The gear housing of a robot's turning head has a front opening of 170 × 170 mm that must be closed against cement dust, and the closure also carries a camera. From the opening's centre, the housing offers M6 threads at ±95 mm across and ±45 up and down. Its front is 210 mm wide and 220 high. The camera weighs 0.6 kg and has two lugs, 4 mm thick, with holes for M4 × 8 screws at 45 mm to the right, 42 above and 82 below the centre. When the lift hits its end buffer, the camera pulls with about 80 N. Eight covers a year are wanted.

A flat sheet is enough for the load, since the housing's front is flat and the load small. Laid on bare, though, it doesn't keep the dust out: no screw holds its upper and lower edges over the 190 mm between the sides, and cement dust passes a gap of 0.1 mm. So I fit it on a 3 mm bead of silicone sealant, laid round the opening inside the screws, where it has 6.7 mm of housing at the sides and 10 mm above and below. The bead is laid at assembly, so the model shows only the sheet. Whoever takes the cover off cuts the bead and lays a new one. I take 4 mm 5052-H32 aluminium, laser-cut with all its holes, tapped for the camera, then deburred and anodised.

The camera sets the thickness. Its M4 screws are 8 mm long and its lugs take 4, so a 4 mm sheet gives them full thread and they end flush inside, clear of the gears. Each then carries about 40 N.

The cover is 210 mm wide, the full width of the housing, so its M6 holes at ±95 keep 10 mm to the edge. At 190 mm high it overlaps the opening by 10 mm above and below. The lower camera hole at −82 still has 11 mm of sheet under it. Corners are rounded to 8 mm for the hands that take it off.

The part in build123d (millimetres):

```python
"""Head front cover. It is fitted on a 3 mm bead of silicone sealant, laid round the housing's opening inside the screws."""

from build123d import *

UNDER = (Align.CENTER, Align.CENTER, Align.MAX)


def row(count, pitch, middle=0):
    return [middle + (k - (count - 1) / 2) * pitch for k in range(count)]


def grid(xs, ys):
    return [(x, y) for x in xs for y in ys]


def corners(dx, dy, x=0, y=0):
    return grid(row(2, dx, x), row(2, dy, y))


CLEAR = {4: 4.5, 5: 5.5, 6: 6.6, 8: 9, 10: 11, 12: 13.5, 16: 17.5, 20: 22, 24: 26}
PLATE = 20  # thickness of the plate between the mast and the housing
MAST_LOW = 2310
HEAD_WIDTH = 210
HEAD_T = 25
HEAD_WALL = 20
HEAD_LOW = 2070
HEAD_TOP = MAST_LOW - PLATE
HEAD_ROOM = HEAD_TOP - HEAD_LOW - 2 * HEAD_T
HEAD_COVER_T = 4
HEAD_COVER_SCREWS = corners(HEAD_WIDTH - HEAD_WALL, 90)
CAMERA = (64, 110, 56)
CAMERA_AT = (45, -20)


def drill(points, d, face, depth):
    """Plain holes in the piece being built, down from a plane or from a height."""
    with Locations(face if isinstance(face, Plane) else Plane.XY.offset(face)):
        with Locations(*points):
            Cylinder(d / 2, depth, align=UNDER, mode=Mode.SUBTRACT)


def plate(length, width, thick, *patterns, middle=(0, 0), radius=0):
    """A rectangular plate or flat bar on z = 0, with patterns (points, diameter) of through holes."""
    with BuildPart() as part:
        with BuildSketch():
            with Locations(middle):
                RectangleRounded(length, width, radius) if radius else Rectangle(length, width)
        extrude(amount=thick)
        for points, d in patterns:
            drill(points, d, thick, thick)
    return part.part


def unit_holes(size, x=0, y=0):
    """The two lugs of a small bought unit."""
    return grid([x], row(2, size[1] + 14, y))


def head_cover(*patterns):
    return plate(HEAD_WIDTH, HEAD_ROOM + 20, HEAD_COVER_T, (HEAD_COVER_SCREWS, CLEAR[6]), *patterns, radius=8)


result = head_cover((unit_holes(CAMERA, *CAMERA_AT), 4))
```
